This frame is the inboard side of a small robot's left track gearbox and carries its motor. Datum: output axis, x forward, z up; y = 0 is the frame's gear-side face, inboard positive. All in mm.

- Output bush: 8 diameter, at (0, 0).
- Gear axles with 2 mm ends: (18.6, −4.6) and (36.1, −9.0).
- Motor: (51.8, −12.9), 10 mm boss, two M2.5 threads 17 apart on a line 76° from x.
- Three M3 spacers to the opposite plate: (49, 7.5), (27, −25), (70, −1.5).
- Hull floor: z = −34. Screws come up from below at x = 37, 52 and 67, y = 12.5.
- Hull's rear wall: x = −19. A tensioning screw comes through it at y = 9, z = 7.5.
- The gearbox slides 2.5 either way along x. The deck is at z = 18.5.
- Load: 50 N on the first axle's end.
- Dry, greased; five a year.

Gear centres, motor and both fixings must keep their places, so I make them one piece: 1.5 mm DC01 steel, laser cut and bent, then zinc plated. The bush and axle seats are reamed. At the 2 mm axle end the pressure is 50 / (2 × 1.5) = 17 MPa, which the steel carries easily.

A 40 mm long foot turns inboard onto the floor, away from the gears. It has three 4.2 mm holes for clinch nuts, because the screws come from outside the hull and no loose nut then has to be held inside. A 10 mm high tab, also bent inboard, takes a clinch nut for the tensioning screw. Its rear face is at x = −13, so it still clears the wall by 3.5 mm when drawn fully back.

Inside bend radii are 1.5 mm. Beside the foot the plate's edge starts 1 mm above the bend, so the fold ends cleanly. A window and a round hole save mass.

The model, in build123d:

```python
"""Left gearbox frame.

x is as in the brief. y runs outboard from the robot's centre plane, with the gear-side face at y = 45.5;
z runs up from the ground, with the output axis at z = 54.5.
"""

import math
from build123d import *

def polar(radius, angle, centre=(0, 0)):
    return centre[0] + radius * math.cos(math.radians(angle)), centre[1] + radius * math.sin(math.radians(angle))


def ring_of(radius, count, start=0, centre=(0, 0)):
    return [polar(radius, start + 360 * k / count, centre) for k in range(count)]


def heading(a, b):
    return math.degrees(math.atan2(b[1] - a[1], b[0] - a[0]))


SHEET, BEND_R = 2, 2  # only defaults of bent(); this frame's thickness and inside radius are both PLATE_T
M3_FREE = 3.4
CLINCH_D = 4.2
REAR = (0, 54.5)
HULL_Y, WALL, HULL_LOW, HULL_TOP = 61, 2, 18.5, 73
FLOOR = HULL_LOW + WALL
MODULE = 0.6
PINION_Z = 12
FIRST_Z = 42
SECOND_Z = 48
OUTPUT_Z = 52
TRAIN_SLOPE = -14
SECOND = polar(MODULE * (PINION_Z + OUTPUT_Z) / 2, TRAIN_SLOPE, REAR)
FIRST = polar(MODULE * (PINION_Z + SECOND_Z) / 2, TRAIN_SLOPE, SECOND)
MOTOR = polar(MODULE * (PINION_Z + FIRST_Z) / 2, TRAIN_SLOPE, FIRST)
PLATE_T = 1.5
GEAR_ROOM = 12
OUTER_Y = HULL_Y - WALL - PLATE_T
INNER_Y = OUTER_Y - GEAR_ROOM
SPACERS = [(49, 62), (27, 29.5), (70, 53)]
GEAR_AXLE_SEAT = 2
FOOT_X, FOOT_Y = (37, 52, 67), 33
TENSIONER, TENSION_TAB = (36.5, 62), (-13, 31, 10)  # (y, z) of the screw that draws a gearbox back; its tab: rear face, inner end, height
BUSH_D = 8


def outline(*corners):
    """A closed outline through corners (x, y), or (x, y, radius) where it is rounded."""
    runs = []
    for before, here, after in zip(corners[-1:] + corners[:-1], corners, corners[1:] + corners[:1]):
        p, radius = Vector(here[:2]), here[2] if len(here) > 2 else 0
        u, v = (Vector(before[:2]) - p).normalized(), (Vector(after[:2]) - p).normalized()
        half = math.radians(u.get_angle(v)) / 2
        back = radius / math.tan(half)
        runs.append([p + u * back, p + (u + v).normalized() * (radius / math.sin(half) - radius), p + v * back] if radius else [p])
    return joined(runs)


def joined(runs):
    """A face from single points and three-point arcs, with straight lines between them."""
    edges = []
    for run, following in zip(runs, runs[1:] + runs[:1]):
        if len(run) == 3:
            edges.append(Edge.make_three_point_arc(*run))
        if (Vector(run[-1]) - Vector(following[0])).length > 1e-6:
            edges.append(Edge.make_line(run[-1], following[0]))
    face = Face(Wire(edges))
    return face if face.normal_at().Z > 0 else -face


def bent(path, thickness=SHEET, radius=BEND_R):
    """The section of a bent sheet: one face runs along path, the metal lies to its left."""
    ways = [heading(a, b) for a, b in zip(path, path[1:])]
    right, left = [], []
    for point, a, b in zip(path, ways[:1] + ways, ways + ways[-1:]):
        turn = (b - a + 180) % 360 - 180
        radii = (0, 0) if a == b else (radius + thickness, radius) if turn > 0 else (radius, radius + thickness)
        right.append((*point, radii[0]))
        left.append((*polar(thickness / math.cos(math.radians(turn / 2)), a + 90 + turn / 2, point), radii[1]))
    return outline(*right, *left[::-1])


def upright(y):
    """The side plane (x, z) at y; extrusions from it run toward -y."""
    return Plane.XZ.offset(-y)


def level(z):
    return Plane.XY.offset(z)


def rounds(plane, points, diameter):
    with BuildSketch() as sketch:
        with Locations(*points):
            Circle(diameter / 2)
    return plane * sketch.sketch


CUT = Mode.SUBTRACT
GEARBOX_FRONT, GEARBOX_WINDOW = [(77, 58, 6), (52, 68, 6)], [(13, 55, 2), (42, 53, 2), (42, 63, 2), (13, 63, 2)]
s = 1

start, end, out = FOOT_X[0] - 5, FOOT_X[-1] + 5, (0, s, 0)
path = [(s * (FOOT_Y - 5), FLOOR), (s * INNER_Y, FLOOR), (s * INNER_Y, HULL_TOP)][::s]
face, low = upright(s * INNER_Y), FLOOR + 2 * PLATE_T + 1
(back, tip, height), root = TENSION_TAB, TENSION_TAB[0] + 2 * PLATE_T
under, over = TENSIONER[1] - height / 2, TENSIONER[1] + height / 2
tab = [(root + 1, s * INNER_Y), (back, s * INNER_Y), (back, s * tip)][::s]
with BuildPart() as frame:
    extrude(Plane.YZ.offset(-20) * bent(path, PLATE_T, PLATE_T), 110, (1, 0, 0))
    extrude(Plane.XZ * outline((22, low, 4), (start, low), (start, FLOOR), (end, FLOOR), (end, low), (77, low, 3), *GEARBOX_FRONT, (root + 3, over), (root, over), (root, under), (root + 1.5, under - 1), (root + 1.5, 47, 6)),
            HULL_Y, both=True, mode=Mode.INTERSECT)
    extrude(level(under) * bent(tab, PLATE_T, PLATE_T), height)
    extrude(face * outline(*GEARBOX_WINDOW), -PLATE_T, out, mode=CUT)
    extrude(rounds(face, [(69, 37)], 10), -PLATE_T, out, mode=CUT)
    extrude(rounds(Plane.YZ.offset(back), [(s * TENSIONER[0], TENSIONER[1])], CLINCH_D), PLATE_T, mode=CUT)
    for points, diameter in (([REAR], BUSH_D), ([FIRST, SECOND], GEAR_AXLE_SEAT), (SPACERS, M3_FREE), ([MOTOR], 10.2), (ring_of(8.5, 2, 90 + TRAIN_SLOPE, MOTOR), 2.9)):
        extrude(rounds(face, points, diameter), -PLATE_T, out, mode=CUT)
    extrude(rounds(level(FLOOR), [(x, s * FOOT_Y) for x in FOOT_X], CLINCH_D), PLATE_T, mode=CUT)

result = frame.part
```
